The last piece of a robot arm is the face that tools bolt to, and users will change tools on it often. The tool side follows ISO 9409-1-40-4-M6: a 50 h8 rim, a 25 H7 recess, four M6 on 40 mm and a 6 H7 pin hole on the same circle. Count heights from that face. The drive is a reducer whose output face stands at 18 mm: 46 mm in diameter, six M4 threads on a 16 mm circle, two 5 mm pin holes 17 mm off the axis, a quarter turn apart. Its fixed case, 62 mm across, begins at 22 mm. The wrist's nose, 88 mm across, ends at 12 mm, and a 65 × 80 × 8 lip seal in it needs a running surface. The nose also has a 3 mm zero mark at 16 mm, in line with the tool's pin hole when the axis is at zero; its mate on this part sits 8.5 mm from it, for a two-pin gauge. The drive peaks at 34 N m, and a braked payload adds 250 N. Washing and glue are normal; 500 a year.

It is a turned disc in 42CrMo4, nickel plated. Steel suits M6 threads that see many tool changes, and gives the seal's lip a hard track.

From the tool face there is the 50 mm rim, 4 mm high, then an 86 mm disc that ends 1 mm short of the wrist's nose, then a 65 mm hub that runs inside the seal. A 46 mm pocket, 2.5 mm deep, centres the part on the reducer.

Six M4 screws sit in the bottom of the 25 mm recess, which I make 10 mm deep so their 4 mm heads stay well below the tool. On so small a circle friction holds only some 45 N m, little more than the 34 N m peak. Two 5 mm pins therefore carry the torque: 34 / 0.034 = 1 kN each. They have diamond heads, which leave their distance from the centre free, and a head's 12 mm² then sees about 85 MPa in shear.

The M6 threads are 10 mm deep and blind, so water can't pass through them. The six M4 holes do go through: in a bare joint, water can creep under the screw heads, along the reducer's face and in behind the seal. I therefore bed the pocket's floor in a thin film of sealant when the flange is fitted. The film may cost the joint some friction, but the pins carry the whole peak without it. A small drilled mark on the edge of the 86 mm disc shows the axis's zero.

The part in FreeCAD (millimetres):

```python
"""Tool flange."""

import math

import FreeCAD as App
import Part
from FreeCAD import Vector


def ring(d, count, start=0.0):
    return [polar(d / 2, start + 360 * k / count) for k in range(count)]


def polar(r, angle):
    return r * math.cos(math.radians(angle)), r * math.sin(math.radians(angle))


PITCH = {3: 0.5, 4: 0.7, 5: 0.8, 6: 1.0, 8: 1.25, 12: 1.75, 16: 2.0, 20: 1.5}  # M20 x 1.5 is the conduit thread of EN 60423
CLEAR = {3: 3.4, 4: 4.5, 5: 5.5, 6: 6.6, 8: 9.0, 16: 18.0}
LEAD_IN = 0.5
PLAY = 0.04
MARK_D = 3  # a pair of drilled marks across a joint lines up at its zero, and takes a two-pin gauge
FLANGE = 88
TWIST_OUTPUT_D = 46
TWIST_FLANGE = 30
TWIST_OUTPUT_CIRCLE, TWIST_OUTPUT_SCREW, TWIST_OUTPUT_SCREWS = 16, 4, 6
TWIST_DOWELS = [polar(17, a) for a in (90, 180)]
WRIST_END = -76
TWIST_SEAT = -40
FLANGE_SEAL = (65, 80, 8)
FLANGE_D, FLANGE_RIM, FLANGE_RECESS, FLANGE_PIN = 86, 50, 25, [polar(20, 0)]  # ISO 9409-1-40-4-M6
FLANGE_SCREWS = ring(40, 4, 45)
DOWEL_D = 5


def broken(profile, size=LEAD_IN):
    """A turned profile of (diameter, height), drawn anticlockwise, with its square outer corners chamfered."""
    out = []
    for a, b, c in zip(profile[-1:] + profile[:-1], profile, profile[1:] + profile[:1]):
        u = Vector((b[0] - a[0]) / 2, b[1] - a[1], 0)
        v = Vector((c[0] - b[0]) / 2, c[1] - b[1], 0)
        if b[0] > 0 and u.cross(v).z > 0 and abs(u.dot(v)) < 1e-9 and min(u.Length, v.Length) >= 3 * size:
            u.normalize()
            v.normalize()
            out += [(b[0] - 2 * size * u.x, b[1] - size * u.y), (b[0] + 2 * size * v.x, b[1] + size * v.y)]
        else:
            out.append(b)
    return out


def turned(profile):
    points = [Vector(d / 2, 0, z) for d, z in profile]
    face = Part.Face(Part.makePolygon(points + points[:1]))
    return face.revolve(Vector(0, 0, 0), Vector(0, 0, 1), 360)


def drills(points, d, z0, z1):
    """Upright cylinders from z0 up to z1."""
    return [Part.makeCylinder(d / 2, z1 - z0, Vector(x, y, z0)) for x, y in points]


TWIST_FACE = TWIST_SEAT - TWIST_FLANGE
TWIST_MARK_Z = WRIST_END + 4
TOP = FLANGE + TWIST_FACE
TOOL_FLANGE = broken([(0, 10), (FLANGE_RECESS, 10), (FLANGE_RECESS, 0), (FLANGE_RIM - PLAY, 0), (FLANGE_RIM - PLAY, 4),
                      (FLANGE_D, 4), (FLANGE_D, FLANGE + WRIST_END - 1), (FLANGE_SEAL[0], FLANGE + WRIST_END - 1),
                      (FLANGE_SEAL[0], TOP + 2.5), (TWIST_OUTPUT_D, TOP + 2.5), (TWIST_OUTPUT_D, TOP), (0, TOP)])

# tool screws, tapped
holes = drills(FLANGE_SCREWS, 6, 0, 10)
holes += drills(FLANGE_SCREWS, 6 - PITCH[6], 10, 10 + 3 * PITCH[6])
# tool pin
holes += drills(FLANGE_PIN, 6, 0, 7)
# The output screws' holes go through, so the pocket's floor is bedded in a thin film of sealant when the flange is fitted
holes += drills(ring(TWIST_OUTPUT_CIRCLE, TWIST_OUTPUT_SCREWS), CLEAR[TWIST_OUTPUT_SCREW], 10, TOP)
# output dowels
holes += drills(TWIST_DOWELS, DOWEL_D, TOP - 6, TOP)
# zero mark, 1.5 deep in the rim
holes.append(Part.makeCylinder(MARK_D / 2, 1.5 + 1, Vector(FLANGE_D / 2 - 1.5, 0, FLANGE + TWIST_MARK_Z - 8.5),
                               Vector(1, 0, 0)))

result = turned(TOOL_FLANGE).cut(holes)
Part.show(result)
```
